A small quadcopter needs a roof that closes its body and carries the battery. Measure from the craft's centre, y forward, heights from the roof's lower face.

- It ties together two camera supports and a tail post with M2 x 4 countersunk screws, heads 4 mm across, at (±9, 15.6), (±9, 28.6) and (0, -33.6). The threads below are 3.1 mm deep.
- The battery weighs 13 g, is centred at y -7 and is held by two rubber bands that must not creep along.
- A camera pivots at y 30.2, 7.4 mm below. Its 8.8 mm lens barrel must be free to tilt up 35 degrees.
- Propellers sweep 45.2 mm circles about (±35.5, ±25.2), below the roof, and must lift off past it.
- The craft lands upside down in crashes.
- Light; 3,000 a year.

The propellers leave 12.9 mm each side of the centreline beside the camera, so I stop the plate at 12.4 there and they can be pulled straight up. Along the battery deck it is 18 mm wide. Notches near y 9.6 and -13.4 keep the two bands in place.

The plate is 7075-T6, 1.5 mm thick. A 90 degree countersink for a 4 mm head goes about 0.95 mm deep and leaves 0.55 mm of straight hole beneath. The M2 x 4 screws then reach 2.5 mm into the threads.

Between the front corners the edge lies at y 30.6, close above the pivot, so the lens can tilt past 35 degrees before it touches. Windows in the camera area, deck and tail take out weight. Drilling, countersinking and cutting out all happen from above, in one set-up on the router.

The model, in build123d:

```python
"""Top plate."""

import math
from build123d import *

PLATE_T, PLATE_EDGE = 1.5, 0.2
M2_CLEAR = 2.1
SUNK_D = 4
CHEEK_SCREW_X = 9
CHEEK_TOP_YS = (15.6, 28.6)
POST_Y = -33.6
TOP_HOLES = [*((s * CHEEK_SCREW_X, y) for y in CHEEK_TOP_YS for s in (-1, 1)), (0, POST_Y)]
TOP_EDGE = [(5.7, 30.6, 0.8), (6.9, 33.7, 0.8), (11.7, 31.1, 0.8), (12.4, 24.7, 0.8), (10.4, 23.2, 0.8), (10.4, 19.7, 0.8), (12.1, 17.4, 0.8), (12.1, 13.6, 0.8),
            (9.5, 10.1, 0.6), (7.4, 9.6, 0.7), (9, 7.4, 0.8), (9, -11.6, 0.8), (7.7, -13.4, 0.8), (9.1, -14.4, 1), (10.3, -16.3, 1), (8.8, -21.7, 1), (5.8, -23.5, 4),
            (4.2, -28.8, 4), (3.2, -35.9, 0.8), (0, -37.4, 1)]
CAGE_WINDOW = [(1.7, 24.1, 0.6), (2.3, 26.8, 0.6), (5.4, 25.1, 0.8), (5.7, 16.1, 0.8), (4, 14.9, 0.6), (0, 16.9, 0.8)]
DECK_WINDOWS = [[(1.6, 7.6, 0.6), (5.3, 5.8, 0.6), (5.3, 0.2, 0.6), (1.6, -3.4, 0.6)], [(1.6, -6.4, 0.6), (5.5, -2.8, 0.6), (5.5, -14.4, 0.6), (1.6, -10.4, 0.6)]]
TAIL_WINDOW = [(0, -12.1, 0.8), (5.1, -16.6, 0.6), (4.7, -19.2, 0.6), (2.7, -21.2, 0.6), (2.4, -24.8, 0.6), (0, -26.8, 0.6)]


def outline(corners, closed=True):
    """Lines through corners (x, y, radius), each rounded by its radius: a face, or the edges of an open run."""
    points, runs = [Vector(c[0], c[1]) for c in corners], []
    for k, (point, corner) in enumerate(zip(points, corners)):
        if len(corner) < 3 or not corner[2]:
            runs.append((point, point, None))
            continue
        back, on = (points[k - 1] - point).normalized(), (points[(k + 1) % len(points)] - point).normalized()
        half = math.radians(back.get_angle(on)) / 2
        start, end = (point + way * (corner[2] / math.tan(half)) for way in (back, on))
        runs.append((start, end, Edge.make_three_point_arc(start, point + (back + on).normalized() * (corner[2] / math.sin(half) - corner[2]), end)))
    edges = []
    for k, (_, end, arc) in enumerate(runs):
        edges += [arc] if arc else []
        edges += [Edge.make_line(end, runs[(k + 1) % len(runs)][0])] if closed or k + 1 < len(runs) else []
    if not closed:
        return edges
    face = Face(Wire(edges))
    return face if face.normal_at().Z > 0 else -face


def flipped(corners):
    return [(-x, *rest) for x, *rest in reversed(corners)]


def symmetric(half):
    return outline(half + flipped([c for c in half if c[0]]))


def pair(corners):
    return [outline(corners), outline(flipped(corners))]


def plate_blank(edge, windows):
    with BuildPart(mode=Mode.PRIVATE) as plate:
        with BuildSketch():
            add(edge)
            add(windows, mode=Mode.SUBTRACT)
        extrude(amount=PLATE_T)
        chamfer(plate.edges().group_by(Axis.Z)[-1], PLATE_EDGE)
    return plate.part


def deck_windows():
    return [*(face for corners in DECK_WINDOWS for face in pair(corners)), symmetric(TAIL_WINDOW)]


def top_windows():
    return [symmetric(CAGE_WINDOW), *deck_windows()]


with BuildPart() as plate:
    add(plate_blank(symmetric(TOP_EDGE), top_windows()))
    with Locations(*((x, y, PLATE_T) for x, y in TOP_HOLES)):
        CounterSinkHole(M2_CLEAR / 2, SUNK_D / 2, counter_sink_angle=90)

result = plate.part
```
